Between two painted links of a robot arm, both 90 mm across, lies a joint whose twelve M3 screw heads would otherwise show. We need a ring to cover them, 200 a year. Measured from the first link's face, the joint's aluminium flange is 87.69 mm across and 8 mm high. The screw heads stand on it on an 81 mm circle, each 5.5 mm wide and 3 mm high. The second link turns, and its edge begins 38 mm from the first. The ring carries no load from the arm, but it must not rattle, turn or show a fastener, and a workshop must be able to take it off to reach the screws.

The screw heads reach out to 86.5 mm and the links are 90 mm, so the ring has to be thin: 1.2 mm of wall, with a bore of 87.6 mm. That clears the heads by about 0.5 mm. Turned 6061-T6 holds such a bore closely; a rolled strip would leave a seam.

With no room for screws, the fit holds it. The flange is 0.09 mm larger than the bore, so the ring is warmed, slid on and left to shrink. It needs 0.09 / (87.6 × 23.6 × 10⁻⁶) = 44 K to match the flange, and somewhat more to slide. Cold, the stretch gives at most 71 MPa, well under yield. To take it off, the workshop first removes the turning link, since the ring must slide 8 mm to leave the flange and has only 1 mm. The flange is aluminium too and grows with the ring, so the heat must be quick and on the ring alone, and the ring drawn off before the flange warms.

It is 37 mm wide, which leaves a 1 mm gap to the turning link. The edges have 0.3 mm chamfers, except the bore's edge at the turning link, which has none. A dot, 3 mm across and 0.3 mm deep, is sunk half-way along.

The model, in build123d:

```python
"""Large band."""

from collections import namedtuple
from dataclasses import dataclass
from functools import cache
from build123d import *

SPLINE_Z = 6
BAND_WALL = 1.2
BAND_MARK = (3, 0.3)
FRONT_WALL = 8
CAP_THICK = 7.5
BRIDGE_BACK = 12
THERMAL_PAD = 0.5
TUBE_COLLAR = (12, 2)
FLANGE_THICK = 4
RING_PROUD = 0.5
RING_SPIGOT = (16, 1.5)


@dataclass(frozen=True)
class Size:
    name: str
    barrel: float  # link and band diameter
    band: float  # band width
    gear: int  # strain wave frame size
    rated: float  # the lesser of the gear's average load and the motor's torque at 80 % efficiency
    peak: float  # the gear's repeated peak
    spline: tuple  # rigid ring: diameter, width, bolt circle
    cup: tuple  # flexible cup: pitch diameter, length, boss, bore, bolt circle
    cup_screws: tuple  # thread, length, count
    bearing: tuple  # crossed roller bearing: diameter, width, roller circle
    nose: float  # gear case diameter
    mount_pcd: float
    out_pcd: float
    out_screw: float
    screws: tuple  # in the bolting flange, in the rigid ring and on the output
    motor: tuple  # stator diameter, stack, length over windings, stator bore, rotor bore
    case: float  # motor case diameter
    cap: tuple  # rear cap: diameter, bolt circle
    torque: float  # of the motor
    motor_grams: tuple  # stator, windings, rotor
    brake: tuple  # slip torque, length, discs

    cup_z = property(lambda s: SPLINE_Z + s.cup[1])
    ring_z = property(lambda s: s.cup_z + s.bearing[1] + RING_PROUD)
    out_z = property(lambda s: s.ring_z + FLANGE_THICK)
    out_d = property(lambda s: s.bearing[2] - 1.5)
    wall_z = property(lambda s: SPLINE_Z - FRONT_WALL)
    stack_z = property(lambda s: s.wall_z - 1 - (s.motor[2] - s.motor[1]) / 2)
    cap_z = property(lambda s: s.wall_z - s.motor[2] - 2.5)
    brake_z = property(lambda s: s.cap_z - CAP_THICK)
    encoder_z = property(lambda s: s.brake_z - s.brake[1])
    bridge_z = property(lambda s: s.encoder_z - BRIDGE_BACK)
    board_z = property(lambda s: s.bridge_z - THERMAL_PAD)
    tube_z = property(lambda s: s.bridge_z + 0.2)
    collar_z = property(lambda s: s.ring_z + RING_SPIGOT[1])
    tube_top = property(lambda s: s.collar_z + TUBE_COLLAR[1])


LARGE = Size("Large", 90, 37, 20, 64, 107, (70, 7.5, 62), (50.8, 28.8, 32, 16, 24), (5, 10, 8), (70, 14, 50), 74, 81, 38, 4, (12, 16, 13), (60, 16, 25, 43, 33), 72, (71, 65.5), 0.8, (130, 69, 77), (1.3, 18, 2))
SMALL = Size("Small", 75, 32, 14, 14, 36, (50, 6, 44), (35.6, 24.5, 23, 12.5, 17), (3, 8, 8), (52, 12, 34.5), 56, 66.5, 26, 3, (6, 8, 9), (50, 8, 16, 35, 26), 60, (59.5, 54.5), 0.25, (40, 43, 33), (0.25, 10, 1))
PITCH = {2.5: 0.45, 3: 0.5, 4: 0.7, 5: 0.8, 6: 1, 8: 1, 12: 1, 16: 1.5}
DOWN = (Align.CENTER, Align.CENTER, Align.MAX)
Holes = namedtuple("Holes", "places kind d depth sink", defaults=(0,))  # each place looks out of its hole; kind: drill, flat, ream, tap, tap through


def facing(at, out, along=None):
    return Plane(at, x_dir=along, z_dir=out).location


def drill(patterns):
    """Cuts hole patterns into the part that is being built; a blind thread has its core hole three pitches deeper."""
    for h in patterns:
        with Locations(*h.places):
            Cylinder(h.d / 2, h.depth, align=DOWN, mode=Mode.SUBTRACT)
            if h.kind == "tap":
                Cylinder(core_drill(h.d) / 2, h.depth + 3 * PITCH[h.d], align=DOWN, mode=Mode.SUBTRACT)
            if h.sink:
                Cone(0, h.sink / 2, h.sink / 2, align=DOWN, mode=Mode.SUBTRACT)


def core_drill(d):
    return round(d - PITCH[d], 2)


def chamfered(corners):
    """Corners (diameter, z) or (diameter, z, chamfer) as points (radius, z)."""
    points, out = [Vector(c[0] / 2, c[1]) for c in corners], []
    for k, corner in enumerate(corners):
        ways = [(points[(k + step) % len(points)] - points[k]).normalized() * corner[2] for step in (-1, 1)] if len(corner) > 2 else [Vector()]
        out += [((points[k] + way).X, (points[k] + way).Y) for way in ways]
    return out


def half_section(corners):
    with BuildSketch(Plane.XZ) as section:
        with BuildLine():
            Polyline(chamfered(corners), close=True)
        make_face()
    return section.sketch


def turned(corners, holes=()):
    with BuildPart() as part:
        revolve(half_section(corners), Axis.Z)
        drill(holes)
    return part.part


def band_section(size):
    bore = size.barrel - 2 * BAND_WALL
    return [(bore, 0, 0.3), (size.barrel, 0, 0.3), (size.barrel, size.band, 0.3), (bore, size.band)]


def band_marks(size):
    return [] if size is SMALL else [Holes([facing((size.barrel / 2, 0, size.band / 2), (1, 0, 0))], "flat", *BAND_MARK)]


@cache
def make_band(size):
    return turned(band_section(size), band_marks(size))


result = make_band(LARGE)
```
